Needed: 1,000 yokes a year, each linking a piston rod to the two jaws of a pneumatic gripper. Datum: midway between the two roller pins, on the rod's axis; mm.
- Pins 5 × 15.8 stand 15 to either side. Each carries a roller 8 across and 8.8 long.
- Jaw tongues, 8.7 thick, swing round the rollers at mid height.
- Level with the pins, the jaws' tails come within 4.7 of the axis at mid stroke.
- The rod's shoulder, 11 across, meets the yoke 5.5 behind the datum. Its pilot is 8 across and 1.6 long, with an M5 thread inside.
- An M5 × 16 cap screw (head 8.5 × 5) enters from the front.
- The yoke slides in a slot 16 high.
- At 8 bar each roller pushes its pin with 1,030 N, mostly toward the axis.

Each pin must be held at both ends, so the yoke is a fork: two cheeks 3.4 mm thick and 9 mm apart, 15.8 mm over all. It is milled from 42CrMo4 flat bar, bought tempered, so nothing distorts after the pin holes are reamed. The screw's preload also lands on only about 30 mm², which asks for strong steel.

Seen from above it is 39 × 10 mm with round ends, which leaves 2 mm of metal round each pin. The upper holes are 5.01 mm and the lower 4.98. A pin slips through one cheek and is pressed into the other, so the press does not spring the fork.

A bridge joins the cheeks in the middle. It is 11 mm wide at the back, to seat the rod's shoulder, and tapers to 7.4 mm at the front, where the jaws' tails pass. Its socket is 1.8 mm deep, so the rod's pilot centres without bottoming.

CAD program (build123d, mm):

```python
"""Yoke."""

import math
from build123d import *

LEAD_IN = 0.3  # chamfer at the mouths of holes
PIN_PRESS = 0.02
PIN_SLIP = 0.01
DRILL_POINT = 140
M5_CLEAR = 5.3
PIN_Y = 15
PIN_D = 5
PIN_L = 15.8
EYE_R, YOKE_BACK, FORK_W = 4.5, 5.5, 9
BRIDGE_X, BRIDGE_Y, BRIDGE_TAPER = 0.5, 5.5, 20  # it joins the yoke's cheeks, and narrows to the front, where the jaws' horns pass
NIB_D = 8
NIB_SOCKET = 1.8
SIDES = (1, -1)


def point_length(d):
    return d / 2 / math.tan(math.radians(DRILL_POINT / 2))


def turned(points, arc=360):
    """A solid of revolution about z through (radius, z) points."""
    with BuildPart(mode=Mode.PRIVATE) as solid:
        with BuildSketch(Plane.XZ):
            Polygon(*points, align=None)
        revolve(axis=Axis.Z, revolution_arc=arc)
    return solid.part


def hole(*steps, mouth=0.0, point=False):
    """The room of a stepped hole, down from z = 0: (diameter, depth) of each step, a chamfered mouth, a drill's point."""
    first = steps[0][0] / 2
    points, top = [(0, 0), (first + mouth, 0)], mouth
    for d, depth in steps:
        points += [(d / 2, -top)] * bool(top) + [(d / 2, -depth)]
        top = depth
    return turned(points + [(0, -top - point * point_length(steps[-1][0]))])


def both_faces(thickness):
    """The upper and the lower face of a piece that lies about z = 0, each looking outward."""
    return [Plane((0, 0, side * thickness / 2), (1, 0, 0), (0, 0, side)) for side in SIDES]


def yoke_outline():
    """Origin between the roller pins; the rod lies toward +x."""
    with BuildSketch(mode=Mode.PRIVATE) as outline:
        with Locations(((YOKE_BACK - EYE_R) / 2, 0)):
            RectangleRounded(YOKE_BACK + EYE_R, 2 * (PIN_Y + EYE_R), EYE_R)
    return outline.sketch


def bridge_outline():
    with BuildSketch(mode=Mode.PRIVATE) as outline:
        with Locations(((BRIDGE_X + YOKE_BACK) / 2, 0)):
            Trapezoid(2 * BRIDGE_Y, YOKE_BACK - BRIDGE_X, 90 - BRIDGE_TAPER, rotation=90)
    return outline.sketch


outline, bridge = yoke_outline(), bridge_outline()
eyes = [hole((PIN_D + fit, PIN_L / 2), mouth=LEAD_IN) for fit in (PIN_SLIP, -PIN_PRESS)]
socket = hole((NIB_D, NIB_SOCKET), (M5_CLEAR, YOKE_BACK - BRIDGE_X), mouth=LEAD_IN)
with BuildPart() as yoke:
    extrude(outline, amount=PIN_L / 2, both=True)
    extrude(outline - bridge, amount=FORK_W / 2, both=True, mode=Mode.SUBTRACT)  # the fork takes rollers, tongues and the screw's head
    for face, eye in zip(both_faces(PIN_L), eyes):
        with Locations(face):
            with Locations(*[(0, side * PIN_Y) for side in SIDES]):
                add(eye, mode=Mode.SUBTRACT)
    with Locations(Plane.YZ.offset(YOKE_BACK)):
        add(socket, mode=Mode.SUBTRACT)

result = yoke.part
```
